Each stage carriage has two rollers whose position is fixed, and this stud is the axle of one; 900 are needed a year for dry indoor use. It stands in a reamed 6 H7 bore, 11.3 mm deep, in the aluminium roof of the roller's pocket, and carries a roller with a 5 mm bore and an inner ring 8 mm across and 8 wide, whose middle lies 5 mm below that roof. The rod's centre lies 9 mm from the stud's axis; there the rod pushes up to 310 N toward the roof or pulls up to 220 N away from it, and its contact at 35 degrees adds 1.4 times as much toward the stud.

Bending governs, and pull is the worse case: 220 N at 9 mm and 314 N at 4 mm add up to 3.2 N m. The 5 mm journal, drilled for its M3 thread, has a section modulus of about 11.3 mm³ at its root: some 285 MPa. That is too much for a free-cutting stainless steel, so I turn the stud from 42CrMo4 and blacken it.

The shank is 6.03 mm js6. In the H7 bore it is 0.013 to 0.034 mm tight, which I expect to hold 1 kN or more against the 220 N of pull, with no screw to work loose.

A flange 8 mm across and 1 mm thick stops against the roof. It matches the roller's inner ring, so the outer ring turns free, and it puts the roller's middle at 1 + 4 = 5 mm. The journal is 7.7 mm long, 0.3 mm short of the ring, so that an M3 screw clamps the ring and not the stud's end.

CAD program (CadQuery, mm):

```python
"""Roller stud. Pressed into the roof of the roller's pocket."""

import cadquery as cq

PITCH = {1.6: 0.35, 2: 0.4, 2.5: 0.45, 3: 0.5, 4: 0.7, 6: 1.0, 13: 0.5}
RUN_OUT = 3
LEAD_IN = 0.3
STUD_PRESS = 0.03  # of the roller studs, whose shanks are held to js6 in H7 bores
ROLLER_BORE = 5
ROLLER_W = 8
STUD_D, STUD_L, STUD_FLANGE, STUD_FLANGE_T, STUD_THREAD, STUD_SHORT = 6, 11, 8, 1, 6.5, 0.3
SHAFT_PLAY = 0.02
STUD_JOURNAL = ROLLER_W - STUD_SHORT
STUD_END = -STUD_FLANGE_T - STUD_JOURNAL


def turned(profile, x=0):
    """Revolves (radius, z) corners about the upright axis at x."""
    return cq.Workplane("XZ", origin=(x, 0, 0)).polyline(profile).close().revolve(360, (0, 0, 0), (0, 1, 0))


def stud(shank, throw):
    """z = 0 lies on the pocket's roof; the journal stands off the shank by throw along x, and is tapped for the roller's screw."""
    r, fit = shank / 2, (ROLLER_BORE - SHAFT_PLAY) / 2
    body = turned([(0, -STUD_FLANGE_T), (STUD_FLANGE / 2, -STUD_FLANGE_T), (STUD_FLANGE / 2, 0), (r, 0), (r, STUD_L - LEAD_IN), (r - LEAD_IN, STUD_L), (0, STUD_L)])
    journal = [(0, STUD_END), (fit - LEAD_IN, STUD_END), (fit, STUD_END + LEAD_IN), (fit, -STUD_FLANGE_T), (0, -STUD_FLANGE_T)]
    return (
        body.union(turned(journal, throw))
        .faces("<Z").workplane(centerOption="CenterOfMass")
        .hole(3, STUD_THREAD)
        .faces("<Z").workplane(centerOption="CenterOfMass")
        .hole(3 - PITCH[3], STUD_THREAD + RUN_OUT * PITCH[3])
    )


result = stud(STUD_D + STUD_PRESS, 0)
```
